Each phase of a motor starter's overload relay ends in a terminal that takes a 4 to 6 mm² motor cable under an M4 screw and also carries the relay's bimetal strip, at 25 A and briefly 180 A. From the M4 axis and the top of the two ledges that bear the terminal, seen from the front, the strip's right face is 3.1 mm to the right; the strip is 7 mm wide, centred 2 mm forward, and needs support from 4 to 10.5 mm down. The bay is 12 mm wide, its 1.7 mm floor is open from 4.4 mm left to 3.1 mm right, and the case's front wall, 8.5 mm forward, has a 3.2 mm hole 2 mm left and 9.5 mm down, between sloping flanks that meet the wall 5.32 mm left and 2.99 mm right; 150,000 are needed a year.

One piece has to hold the cable, locate the strip and carry the current between them, so it is folded from 1.5 mm brass in a progressive die and tinned, except where the strip is welded.

The pad is 11.5 mm wide in the 12 mm bay, whose walls stop it turning with the screw. A drawn collar deepens the M4 thread to 3 mm, about four turns; the sheet alone would give two.

A 5.6 mm neck passes through the floor's opening. It is the narrowest section: 5.6 × 1.5 = 8.4 mm², or 3.0 A/mm² at 25 A.

Below it, a leg lies on the front wall. An M3 screw in a second collar draws it between the flanks, which it overlaps by 0.03 mm a side, so it sits without play. This screw is outside the current path. From the leg a flange 8 mm high turns back to carry the strip, and can be set to a gauge so that the three poles match.

The part in OpenSCAD (millimetres):

```openscad
// Output terminal. Its leg is screwed to the case and carries the strip on a flange, which is set to a gauge to match the three poles.

$fn = 96;

PLATE_T = 1.5;
FRONT = -20.5;
WALL = 2.5;
INNER = FRONT + WALL;
BAY_W = 12;
BAY_Z = 63.5;
OUTPUT_Y = -9.5;
STRIP_SCREW = [-2, 54];
NECK_X = [-4.2, 1.4];
STRIP_X = 2.6;
STRIP_Y = -11.5;
STRIP_W = 7;
STRIP_T = 1;
STRIP_ROOT = 53;
LEG_X = -5.35;
LEG_Z = [50.5, 61];
LEG_R = 1.2;

leg = INNER + PLATE_T / 2 - OUTPUT_Y;
flange = STRIP_X + (STRIP_T + PLATE_T) / 2;
low = LEG_Z[0] - BAY_Z;
high = LEG_Z[1] - BAY_Z;
eps = 0.01;

// A rectangle between limits, with rounded corners.
module rounded(x, y, r) {
    offset(r) offset(delta = -r)
        translate([x[0], y[0]]) square([x[1] - x[0], y[1] - y[0]]);
}

// The section of a strip of thickness t along a middle line a, b, c, with a square bend of inside radius r at b.
module bent(a, b, c, t, r) {
    u = (a - b) / norm(a - b);
    v = (c - b) / norm(c - b);
    centre = b + (r + t / 2) * (u + v);
    steps = $fn / 4;
    polygon(concat(
        [a - v * t / 2],
        [for (i = [0:steps]) centre - (r + t) * (v * cos(90 * i / steps) + u * sin(90 * i / steps))],
        [c - u * t / 2, c + u * t / 2],
        [for (i = [steps:-1:0]) centre - r * (v * cos(90 * i / steps) + u * sin(90 * i / steps))],
        [a + v * t / 2]
    ));
}

// A tapped collar, drawn from a plate below z = 0 to `rise` thicknesses above it.
module collar(d = 4, rise = 1) {
    translate([0, 0, -PLATE_T / 2])
        cylinder(d = d + PLATE_T, h = PLATE_T / 2 + rise * PLATE_T);
}

module bore(d = 4, rise = 1) {
    translate([0, 0, -PLATE_T - eps])
        cylinder(d = d, h = PLATE_T * (1 + rise) + 2 * eps);
}

module at_pole() {
    rotate([180, 0, 0]) children();
}

module at_strip_screw() {
    translate([STRIP_SCREW[0], leg + PLATE_T / 2, STRIP_SCREW[1] - BAY_Z])
        rotate([-90, 0, 0]) children();
}

difference() {
    union() {
        // neck
        translate([NECK_X[0], 0, 0]) rotate([90, 0, 90])
            linear_extrude(NECK_X[1] - NECK_X[0])
                bent([-4, PLATE_T / 2], [leg, PLATE_T / 2], [leg, high - eps], PLATE_T, LEG_R);

        // flange
        translate([0, 0, STRIP_ROOT - BAY_Z])
            linear_extrude(high - (STRIP_ROOT - BAY_Z))
                bent([LEG_X, leg], [flange, leg], [flange, STRIP_Y + STRIP_W / 2 - OUTPUT_Y], PLATE_T, LEG_R);

        // leg
        translate([0, leg + PLATE_T / 2, 0]) rotate([90, 0, 0])
            linear_extrude(PLATE_T)
                rounded([LEG_X, NECK_X[1]], [low, high], 0.8);

        // plate
        linear_extrude(PLATE_T)
            rounded([-(BAY_W / 2 - 0.25), BAY_W / 2 - 0.25], [-4.2, 4.2], 0.8);

        at_pole() collar();
        at_strip_screw() collar(3, 0.8);
    }
    at_pole() bore();
    at_strip_screw() bore(3, 0.8);
}
```
